Design the long side wall of a sealed transformer tank. It cools the oil, and it also has to give way as the oil swells, since the tank holds no gas.
- Closes an opening 760 wide between two upright seams, and 715 high between two steel bands. It laps 8 over each band
- Sheds at least 1.85 kW at 306 W per m² of surface
- Takes up 4.75 litres each way from its flat state, thousands of times, without yielding
- Must do so far below 33 kPa, where the relief valve opens
- Oil must still pass when the wall is drawn in
- Two 6 mm rods tie its outer edge, near top and bottom
- Room: 280 outward from the bands' face
- Outdoors, −25 to +40 °C
- 1,200 a year

Surface and flexibility both call for deep, thin, hollow fins. The panel is folded from S235 sheet 1.2 thick, with 19 fins at a pitch of 40. Each is 227 deep and 715 high, so together they give 19 x 2 x 0.227 x 0.715 = 6.2 m², or 1.9 kW.

Each fin takes 4.75 / 19 = 0.25 litres each way. Spread over 0.162 m², that changes its gap by 1.5 on average, so a gap of 6 stays open when the oil shrinks. The pressure is an estimated 7 kPa and the stress 155 MPa, both to be tested. Stiffness grows with the cube of thickness: sheet of 2 would need about 7 x (2 / 1.2)³ = 32 kPa, almost enough to open the valve.

The fins' ends are closed, and drawn in 1.4 a side over the last 20. Flat rims of 8 above and below lap the bands. Three upright beads are pressed outward between each two fins.

CAD program (CadQuery, mm):

```python
"""Fin wall. Three upright beads are pressed outward between each two fins."""

import cadquery as cq

SHEET, OIL_GAP, FIN_PITCH, FIN_H = 1.2, 6, 40, 715
FIN_RIM = 8  # the wall laps so far over each band, which sets it and backs its seam
WALL_H = FIN_H + 2 * FIN_RIM
LONG_FIN = 227
FIN_TIP_R, PINCH_L, PINCH = 3, 20, 1.4  # the fins' ends are capped, not pinched shut; those of the deep fins are drawn in so much a side
BEAD_W, BEAD_H, BEAD_SLOPE, BEADS = 10, 1.2, 65, [(-290, 110), (0, 290), (290, 110)]  # between the parallel fins: height above the middle, length
SIDE_FINS = 19


def fin_form(depth, sheet, inset):
    """A fin toward +y with its round tip and drawn-in ends; with the sheet as inset, its hollow."""
    half, end = OIL_GAP / 2 + sheet - inset, FIN_H / 2 - inset
    flank = [(half, FIN_H / 2 - PINCH_L), (half - PINCH, end)]
    right = [(x, -z) for x, z in reversed(flank)] + flank
    left = [(-x, z) for x, z in reversed(right)]
    plan = (
        cq.Workplane("XY")
        .box(2 * half, depth - inset, 2 * end, centered=(True, False, True))
        .edges("|Z and >Y")
        .fillet(FIN_TIP_R - inset)
    )
    return cq.Workplane("XZ").polyline(right + left).close().extrude(depth, both=True).intersect(plan)


def finned(count, depth, sheet=SHEET):
    """A panel about the origin with hollow fins toward +y, each open to the oil over its whole height."""
    places = cq.Workplane("XY").rarray(FIN_PITCH, 1, count, 1)
    fin = fin_form(depth, sheet, 0).val()
    hollow = fin_form(depth, sheet, sheet).val()
    return (
        cq.Workplane("XY")
        .box(count * FIN_PITCH, sheet, WALL_H, centered=(True, False, True))
        .union(places.eachpoint(lambda loc: fin.moved(loc)))
        .cut(places.eachpoint(lambda loc: hollow.moved(loc)))
    )


def beads(out, z, length):
    """One row of beads between the fins, rising toward +y from the height out."""
    return (
        cq.Workplane("ZX", origin=(0, out, z))
        .rarray(1, FIN_PITCH, 1, SIDE_FINS - 1)
        .slot2D(length, BEAD_W)
        .extrude(BEAD_H, taper=BEAD_SLOPE)
    )


result = finned(SIDE_FINS, LONG_FIN)
for z, length in BEADS:
    result = result.union(beads(SHEET, z, length)).cut(beads(0, z, length))
```
